A track roller turns on a fixed shaft, which this brief covers. Distances are from the roller's middle, the same on both sides.

- Two bronze bushes, 45 mm bore, lie between 12 and 44 mm. Their bore closes by 0.05 mm when pressed in, and 0.08 mm of running play must remain.
- A seal collar is pressed on at each end. Its 6 mm end cap, with a 30.5 mm hole, lies between 86.5 and 92.5 mm.
- The frame rests on the collars at 88 mm. Its plates, 17.5 mm thick in all, lie against the collars' end faces, with a 22 mm hole on the axis. They must be clamped to the collars.
- Worst load is 45 kN on the roller.
- The space between the bushes is filled with oil after assembly and sealed for life.
- 2,100 a year.

Bending decides the material. Half the load acts 60 mm inside each support: 22.5 kN x 60 mm = 1,350 N m, or 151 MPa in a 45 mm shaft. Quenched and tempered 42CrMo4 carries that with ample reserve and takes a hard, ground running surface.

The shaft is turned to 44.87 mm, which allows for the bush closing and the play. At 86.5 mm it steps down to a 30 mm spigot, with a 1 mm root radius, and the collar's cap bottoms on that shoulder. The spigot ends at 92 mm, half a millimetre inside the collar's face, so the bolt clamps the frame to the collar and not to the shaft's end.

Each end is tapped M20. The first 5.5 mm is bored to 21 mm, so the thread starts behind the spigot. For filling, an 8.5 mm hole runs from one end to the middle, where a 5 mm cross hole opens between the bushes. An M10 plug thread lies deeper than the bolt's.

The model, in CadQuery:

```python
"""Roller shaft."""

from math import radians, tan
import cadquery as cq

BEAM_W = 220
BEAM_T = 10
INNER_Y = BEAM_W / 2 - BEAM_T
LINER_T = 6
LINER_Y = INNER_Y - LINER_T
PRESS = 0.05
RUN = 0.08
JOURNAL_PLAY = RUN + PRESS             # a bush closes by its press fit
JOURNAL_D = 45
SHAFT_D = JOURNAL_D - JOURNAL_PLAY
COLLAR_WALL = 6
ROLLER_SPIGOT_D = 30
SPIGOT_ROOT_R = 1
SHIM_T = 1.5
ROLLER_FACE_Y = LINER_Y - SHIM_T
ROLLER_SHOULDER_Y, ROLLER_END_Y = ROLLER_FACE_Y - COLLAR_WALL, ROLLER_FACE_Y - 0.5
BOLT_D = 20
BOLT_TAP_DEPTH = 37
BOLT_DRILL_DEPTH = 45
BOLT_RELIEF = (21, ROLLER_END_Y - ROLLER_SHOULDER_Y)      # the bolt stretches freely in the spigot
PLUG_D = 10
PLUG_TAP_DEPTH = 13
OIL_HOLE_D = 8.5
OIL_CROSS_D = 5


def drilled(d, start, depth, way=-1):
    """A hole along z with the drill's point."""
    end = start + way * depth
    return (
        cq.Workplane("XZ")
        .polyline([(0, start), (d / 2, start), (d / 2, end), (0, end + way * d / 2 * tan(radians(20)))])
        .close()
        .revolve(360, (0, 0, 0), (0, 1, 0))
    )


def shaft_outside(spigot, shoulder, end):
    """The shaft's outside: one diameter under bushes and collars, then the spigots."""
    spigots = cq.Workplane("XY").cylinder(2 * end, spigot / 2).faces("|Z").edges().chamfer(1)
    return (
        cq.Workplane("XY")
        .cylinder(2 * shoulder, SHAFT_D / 2)
        .faces("|Z").edges().chamfer(1)
        .union(spigots)
        .edges("%CIRCLE")
        .filter(lambda e: abs(e.radius() - spigot / 2) < 0.01 and abs(abs(e.Center().z) - shoulder) < 0.01)
        .fillet(SPIGOT_ROOT_R)
    )


shaft = shaft_outside(ROLLER_SPIGOT_D, ROLLER_SHOULDER_Y, ROLLER_END_Y)
for way in (-1, 1):            # M20 in each end
    for d, depth in (BOLT_RELIEF, (BOLT_D, BOLT_TAP_DEPTH), (BOLT_D - 2.5, BOLT_DRILL_DEPTH)):
        shaft = shaft.cut(drilled(d, -way * ROLLER_END_Y, depth, way))
shaft = shaft.cut(drilled(PLUG_D, ROLLER_END_Y, BOLT_DRILL_DEPTH + 2 + PLUG_TAP_DEPTH))
shaft = shaft.cut(drilled(OIL_HOLE_D, ROLLER_END_Y, ROLLER_END_Y + OIL_CROSS_D))
shaft = shaft.cut(cq.Workplane("YZ").circle(OIL_CROSS_D / 2).extrude(JOURNAL_D / 2))

result = shaft
```
